The underside of our vehicle radio needs a removable cover, 10,000 a year. It shuts out road dust and spray and must make electrical contact with the cast body. Measure from the front face, the centreline and the underside plane. M3 bosses end 2.8 mm inside that plane at x ±56, y 10; x ±75, y 102.5; and x ±45, y 260.5. Screw heads lie flush, in sealing spacers. A soft rubber lip runs round the bays and reaches to 0.3 mm inside the plane; it should be folded by 0.9 mm and resists with 0.1 N/mm over 825 mm. The body is 180 mm wide, with side walls 88 mm from centre. Between y 3 and 112 the sides are open up to the upper cover's edge at 21.25 mm. From there to the rear end at y 272 they are open only 8.3 mm up.

The lip's whole push is 825 x 0.1 = 83 N, about 14 N a screw, so thin sheet will do. I choose 1.2 galvanised steel, which also leaves the lip folded by the 0.9 asked for.

The piece is a channel, 180 wide and from y 3.5 to 271.5. Its skirts are 20.75 high at the front, 0.5 short of the upper cover, and drop to 8 behind y 111.5 to fit the low recess. Even there they stiffen the long edges, where the screws are 158 apart lengthwise.

Six dimples, 1.6 deep with 3.6 holes, sink the screw heads and rest on the bosses, which fix the cover's height. A progressive die makes all of it, and the powder coat leaves the dimples' undersides bare for contact.

The rear edge is plain, and its corners lie well outside the last screws. They will lift a little, and the soft lip has to follow.

CAD program (FreeCAD, mm):

```python
"""Bottom cover."""

import FreeCAD as App
import Part
from FreeCAD import Vector

W, L, H, CORNER = 180, 330, 60, 6
SIDES = (-1, 1)
RIM = 4
SHEET, COVER_FRONT, SKIRT_END, SEAM_Z = 1.2, 3.5, 111.5, 21
BOTTOM_END = 271.5
LOW_SKIRT = 8
SKIRT_R = 1.5
DIMPLE = 6.5
DIMPLE_DEEP = 1.6
DIMPLE_HOLE = 3.6
FRONT_SCREWS = [(s * 56, 10) for s in SIDES]
BOTTOM_SCREWS = FRONT_SCREWS + [(s * x, y) for x, y in ((75, 102.5), (45, 260.5)) for s in SIDES]


def edges_along(shape, axis):
    return [e for e in shape.Edges if abs(e.tangentAt(e.FirstParameter).dot(axis)) > 0.999]


def inside_covers(depth, x):
    """The room that lies so deep under a cover's outer face, from one x to the other, in the cover's own axes."""
    box = Part.makeBox(x[1] - x[0], W - 2 * depth, H - 2 * depth, Vector(x[0], depth - W / 2, depth))
    return box.makeFillet(CORNER - depth, edges_along(box, Vector(1, 0, 0)))


def dimples(depth, points):
    return [
        Part.makeCone(DIMPLE / 2 + DIMPLE_DEEP, DIMPLE / 2, DIMPLE_DEEP, Vector(x, y, depth))
        for x, y in points
    ]


def cover(side_view):
    """A channel along x, outer face on z = 0, whose skirts have this outline."""
    outline = [Vector(x, -W, z) for x, z in side_view]
    side = Part.Face(Part.makePolygon(outline + outline[:1])).extrude(Vector(0, 2 * W, 0))
    corners = [e for e in edges_along(side, Vector(0, 1, 0)) if e.CenterOfMass.z > CORNER]
    side = side.makeFillet(SKIRT_R, corners)
    return inside_covers(0, (0, L)).cut(inside_covers(SHEET, (0, L))).common(side)


BOTTOM_SKIRT = SEAM_Z - 0.25
BOTTOM_SIDE = [(BOTTOM_END, LOW_SKIRT), (SKIRT_END, LOW_SKIRT), (SKIRT_END, BOTTOM_SKIRT), (COVER_FRONT, BOTTOM_SKIRT)]
blank = cover([(COVER_FRONT, 0), (BOTTOM_END, 0), *BOTTOM_SIDE])
screws = [(y, x) for x, y in BOTTOM_SCREWS]

holes = [Part.makeCylinder(DIMPLE_HOLE / 2, 2 * RIM, Vector(x, y, 0)) for x, y in screws]

result = blank.fuse(dimples(SHEET, screws)).cut(dimples(0, screws)).cut(holes).removeSplitter()
Part.show(result)
```
